The front end of each gearbox on a small buggy has to be caught and held down on the circuit board that carries it.

Datum: board's top face, on the gearbox's centreline, mid-thickness of this part; mm.

- The gearbox has a plastic tab 5 high, 2.5 wide and 4.2 long. Its middle is at height 11.25 and 1.25 to the inner side. The gearbox's front face stands 1.1 behind the datum. The gearbox is 22.5 high and stands on the board; the upper and lower edges of its front are rounded to a radius of 4.
- The drive goes in with its tail raised 2 degrees, slides forward and is lowered.
- Worst case: the tab pulls up with 98 N when a pupil presses on the buggy.
- Board: 1.6 thick, plated slot 12.8 x 1.9 with round ends. A battery holder lies flat below it.
- A socket's soldered feet begin 2.5 in front, so an iron reaches only the rear side.
- Left and right gearboxes mirror each other. 40,000 a year in all.

An upright of 1.6 mm FR4 circuit board can be soldered directly into the plated slot. It comes off a panel without a tool of its own.

A closed opening of 2.8 x 5.3 mm takes the tab with 0.15 mm all round, enough for it to enter at 2 degrees. Its corners are relieved because a router can't cut them sharp, and the tab's edges would otherwise foul. The opening lies 1.25 mm off the middle. Turned over, the same plate fits the other side.

The 98 N goes into the solder, and only on the rear face. An 11 mm tongue leaves room for a fillet 10 mm long. With 2 mm of leg above the board and 0.8 mm of solder in the slot, that is 98 / (10 x 2.8) = 3.5 MPa on average. The tab pulls 1.25 mm off the fillet's middle, which adds 6 x 98 x 1.25 / (2.8 x 10 x 10) = 2.6 MPa at the inner end, so the shear there is 6.1 MPa. Lead-free solder bears over 20 MPa in a short pull, so it holds. The tongue is 1.5 mm deep and stays clear of the battery holder. The plate is 15 x 18.5 mm, which leaves 4.4 mm above the opening's corner reliefs to take the pull.

CAD program (CadQuery, mm):

```python
"""Nose plate, drawn flat. x = 0 is the gearbox's centreline, with its inner side at -x; y runs up from the board's top face;
z = 0 is one face of the plate, 0.8 mm from the datum at mid-thickness."""

import cadquery as cq

BOX_H = 22.5
NOSE_TAB_W = 5
NOSE_TAB_T = 2.5
PCB_T = 1.6
PLATE_R = 3
TONGUE_H = 1.5
NOSE_PLATE_L, NOSE_PLATE_H, NOSE_TONGUE_L, NOSE_PLAY = 15, 18.5, 11, 0.3


def tee(length, height, radius, tongue_l, tongue_h, thickness):
    """An upright plate whose shoulders stand on y = 0, with a tongue below them. The router's relief lets the shoulders seat."""
    x, t = length / 2, tongue_l / 2
    return (
        cq.Workplane("XY")
        .moveTo(-t + 0.5, -tongue_h)
        .lineTo(t - 0.5, -tongue_h)
        .lineTo(t, -tongue_h + 0.5)
        .lineTo(t, 0)
        .threePointArc((t + 0.5, 0.5), (t + 1, 0))
        .lineTo(x, 0)
        .lineTo(x, height)
        .lineTo(-x, height)
        .lineTo(-x, 0)
        .lineTo(-t - 1, 0)
        .threePointArc((-t - 0.5, 0.5), (-t, 0))
        .lineTo(-t, -tongue_h + 0.5)
        .close()
        .extrude(thickness)
        .edges("|Z and >Y")
        .fillet(radius)
    )


plate = tee(NOSE_PLATE_L, NOSE_PLATE_H, PLATE_R, NOSE_TONGUE_L, TONGUE_H, PCB_T)

window = (
    cq.Workplane("XY", origin=(-NOSE_TAB_T / 2, BOX_H / 2, 0))
    .rect(NOSE_TAB_T + NOSE_PLAY, NOSE_TAB_W + NOSE_PLAY)
    .extrude(PCB_T)
    .rarray(NOSE_TAB_T + NOSE_PLAY - 0.7, NOSE_TAB_W + NOSE_PLAY - 0.7, 2, 2)
    .circle(0.55)
    .extrude(PCB_T)
)

result = plate.cut(window)
```
